Design the driven arm of a robot's lift. It swings on a tower and pushes up an upright link.

Measured along the arm from the tower pivot:
- a 60-tooth gear, centred on the pivot, is screwed to the arm's side at −12.7 and +25.4 mm;
- a cross brace is screwed on from below at 152.4 and 165.1 mm;
- rubber buffers 2.2 mm high sit on top at 209.6 and 235 mm;
- the link's pivot is at 241.3 mm;
- an anchor screw for rubber bands is at 279.4 mm.

A second arm, 25.4 mm deep, runs parallel above. Its pivot is in its centreline, 63.5 mm straight above ours. The pair must reach 70 degrees above level before the buffers touch.

The gear puts in up to 8.35 N m when the motor stalls. In a stall against the top stop, the link also pulls along the arm with 265 N. The arm is lifted at every stroke, so keep it light. Holes are 4.6 mm square on the kit's 12.7 mm grid. We need 2,000 a year.

At 70 degrees the upper arm's underside is 63.5 × cos 70° − 12.7 = 9.0 mm from our pivot line. The buffers take 2.2 mm, which leaves 6.8 mm for the bar above its pivot. A channel 25.4 mm deep pinned on its centreline would need 12.7. Pinned in its upper hole row it needs only 6.35, so all pivots use that row.

The length follows from the holes. The rear gear screw takes the first one and the band anchor the 24th, which makes 304.8 mm. The 14 mm flanges offer the holes for the brace and a seat for the buffers.

At stall the link pushes back with 8.35 / 0.2413 = 35 N. That bends the bar with about 7.5 N m at the front gear screw, or some 25 MPa with the holes taken off. The 265 N along the arm add about 13 MPa. Aluminium 5052-H32 of 1.2 mm bears that easily and weighs about 40 g. It is punched on the turret and bent on the brake, with an inside radius of 1.2 mm.

The model, in build123d:

```python
"""Lower bar, lying on its web. x starts at the rear end, so the tower pivot is at x = 19.05.
The pivots' row is y = 6.35 on one side of the robot and y = -6.35 on the other."""

from build123d import *

PITCH = 12.7
HOLE = 4.6  # square
SHEET = 1.2
STEEL_BEND, ALU_BEND = 0.6, 1.2  # inside radii
WEB, FLANGE = 2 * PITCH, 14
EDGE = 7.6  # from the web's outside to the row of holes in a flange
SEGMENT = 5  # holes from one cutting mark to the next
NOTCH = 2  # depth of the vee that marks it at an edge
MARK = 3  # width of the window that marks it in a bend
FOOT_TRIM = 2  # taken off the foot of a tower upright; this bar has no trim
RAIL_HOLES = 35
CROSS_HOLES = 25
TOWER_HOLES = 18
LINK_HOLES = 15
STUB_HOLES = 5
LONG_HOLES = 33
LOWER_HOLES = 24
UPPER_HOLES = 17
TOP_HOLES = 20
SPACERS = {"Washer": 1, "Thin spacer": 3.2, "Short spacer": 6.35, "Middle spacer": 9.5, "Long spacer": 12.7}
FRAME_X = (TOP_HOLES - 1) * PITCH / 2 + EDGE
BAR_X = FRAME_X + SPACERS["Washer"]  # outside of the bars' webs


def cutting_marks(holes):
    return [k * PITCH for k in range(SEGMENT, holes, SEGMENT)]


def vees(places, depth=NOTCH):
    with BuildSketch() as cuts:
        with Locations(*places):
            RegularPolygon(depth, 4)
    return cuts.sketch


def bend_windows(holes, radius):
    """Pointed windows right through a bend that runs along x, with its outer corner on the axis."""
    reach = radius + SHEET
    with BuildPart() as window:
        for plane, amount in ((Plane.XY, reach), (Plane.XZ, -reach)):
            with BuildSketch(plane):
                Polygon((-MARK / 2, 0), (MARK / 2, 0), (MARK / 2, reach), (0, reach + MARK / 2), (-MARK / 2, reach), align=None)
            extrude(amount=amount)
    return [Pos(x, 0, 0) * window.part for x in cutting_marks(holes)]


def channel(holes, radius, trim=0, slots=()):
    """1x2x1 channel along x, the outside of its web on z = 0."""
    length = holes * PITCH
    with BuildPart() as part:
        with BuildSketch(Plane.YZ.offset(trim)):
            with Locations((0, FLANGE)):
                RectangleRounded(WEB, 2 * FLANGE, radius + SHEET)
                RectangleRounded(WEB - 2 * SHEET, 2 * (FLANGE - SHEET), radius, mode=Mode.SUBTRACT)
            Rectangle(WEB, FLANGE, align=(Align.CENTER, Align.MIN), mode=Mode.INTERSECT)
        extrude(amount=length - trim)
        with BuildSketch():
            with Locations((length / 2, 0)):
                with GridLocations(PITCH, PITCH, holes, 2):
                    Rectangle(HOLE, HOLE)
                with GridLocations(PITCH, PITCH, holes - 1, 1):
                    Rectangle(HOLE, HOLE)
            for x in slots:
                with Locations((x, -PITCH / 2), (x, PITCH / 2)):
                    Rectangle(HOLE, HOLE)
        extrude(amount=SHEET, mode=Mode.SUBTRACT)
        with BuildSketch(Plane.XZ):
            with Locations((length / 2, EDGE)):
                with GridLocations(PITCH, PITCH, holes, 1):
                    Rectangle(HOLE, HOLE)
            add(vees([(x, FLANGE) for x in (trim, *cutting_marks(holes), length)]))
        extrude(amount=WEB / 2, both=True, mode=Mode.SUBTRACT)
        if windows := bend_windows(holes, radius):
            add([at * w for at in (Pos(0, -WEB / 2, 0), Pos(0, WEB / 2, 0) * Rot(90, 0, 0)) for w in windows], mode=Mode.SUBTRACT)
    return part.part


BRACE_SLOTS = tuple(CROSS_HOLES * PITCH / 2 + side * (BAR_X + EDGE) for side in (-1, 1))  # holes lengthened to meet the bars
CHANNELS = {
    "Rail": dict(holes=RAIL_HOLES, radius=STEEL_BEND), "Cross member": dict(holes=CROSS_HOLES, radius=STEEL_BEND),
    "Tower upright": dict(holes=TOWER_HOLES, radius=STEEL_BEND, trim=FOOT_TRIM), "Middle link": dict(holes=LINK_HOLES, radius=STEEL_BEND),
    "Long bar": dict(holes=LONG_HOLES, radius=ALU_BEND), "Bar stub": dict(holes=STUB_HOLES, radius=ALU_BEND),
    "Lower bar": dict(holes=LOWER_HOLES, radius=ALU_BEND), "Upper bar": dict(holes=UPPER_HOLES, radius=ALU_BEND),
    "Lift brace": dict(holes=CROSS_HOLES, radius=ALU_BEND, slots=BRACE_SLOTS)}

result = channel(**CHANNELS['Lower bar'])
```
